- Keeps hose water out of a robotic mower's body, between the lower tub and the lid.
- The tub's rim outline, one half, as x / y / corner radius in mm (x rearward from the rear axle, y from the centre line): −307/68/50, −297/124/16, −252/127/14, −243/90/10, −140/90/12, −96/139/18, 70/137/25, 76/0/300. The other half mirrors it.
- A flat-bottomed groove follows this outline. Its walls are 2.5 and 6.1 inside it.
- The lid's edge is 2.5 thick, from 2.9 to 5.4 inside the outline. Closed, it stops 2.9 above the groove's floor.
- The lid screws are up to 190 apart, and dealers open the lid for service.
- Outdoors all year: rain, hose, sun-warmed plastic.
- 3,000 a year.

The lid's edge is thin plastic held by widely spaced screws, so the seal has to close under little force. A solid rubber strip would bow the lid between them. I use closed-cell foam, which doesn't soak up water.

The gap is 2.9 mm. Foam 4 mm thick is squeezed by 1.1, or 27%, which leaves some squeeze where the mouldings are not quite flat.

The ring is 3 mm wide and runs from 2.8 to 5.8 inside the rim's outline. It covers the whole 2.5 mm edge of the lid and leaves 0.3 to each groove wall, so it drops in without being forced and has room to spread.

It is cut in one piece from sheet on a steel-rule die. An endless ring has no joint to leak, and the die follows the waist's inward corners without folds. The middle of the sheet is left over, and I accept that waste for a seal without a joint.

CAD program (build123d, mm):

```python
"""Body seal."""

import math
from build123d import *

def both(half):
    """The whole outline from its right half."""
    return half + [(x, -y, r) for x, y, r in reversed(half) if y]


NOSE_X, TAIL_X = -307, 76
BROW, EAR, SHOULDER, HAUNCH, TAIL = (NOSE_X, 68, 50), (-297, 124, 16), (-96, 139, 18), (70, 137, 25), (TAIL_X, 0, 300)
NOTCH = [(-243, 90, 10), (-140, 90, 12)]
WAIST = both([BROW, EAR, (-252, 127, 14), *NOTCH, SHOULDER, HAUNCH, TAIL])
GROOVE_OUT = 2.5
GROOVE_IN = 6.1
SEAL_H = 4


def outline(corners, inset=0, z=0):
    """A closed outline with round corners, set in by inset, at height z."""
    points = [Vector(x, y, z) for x, y, _ in corners]
    turn = math.copysign(1, sum(a.X * b.Y - b.X * a.Y for a, b in zip(points, points[1:] + points[:1])))
    arcs = []
    for k, (_, _, radius) in enumerate(corners):
        into, out = (points[k] - points[k - 1]).normalized(), (points[(k + 1) % len(points)] - points[k]).normalized()
        bend = math.atan2(into.cross(out).Z, into.dot(out))
        corner = points[k] + Vector(0, 0, turn).cross(into + out) * (inset / (1 + into.dot(out)))
        reach = max(radius - math.copysign(1, bend * turn) * inset, 0.5) * math.tan(abs(bend) / 2)
        arcs.append(Edge.make_tangent_arc(corner - into * reach, into, corner + out * reach))
    return Wire([e for a, b in zip(arcs, arcs[1:] + arcs[:1]) for e in (a, Edge.make_line(a @ 1, b @ 0))])


corners = WAIST
thickness = SEAL_H
inset = GROOVE_OUT + 0.3
holes = ()
band = GROOVE_IN - GROOVE_OUT - 0.6

with BuildPart() as piece:
    with BuildSketch():
        add(Face(outline(corners, inset)))
        if band:
            add(Face(outline(corners, inset + band)), mode=Mode.SUBTRACT)
        for x, y, d in holes:
            with Locations((x, y)):
                Circle(d / 2, mode=Mode.SUBTRACT)
    extrude(amount=thickness, dir=(0, 0, 1))

result = piece.part
```
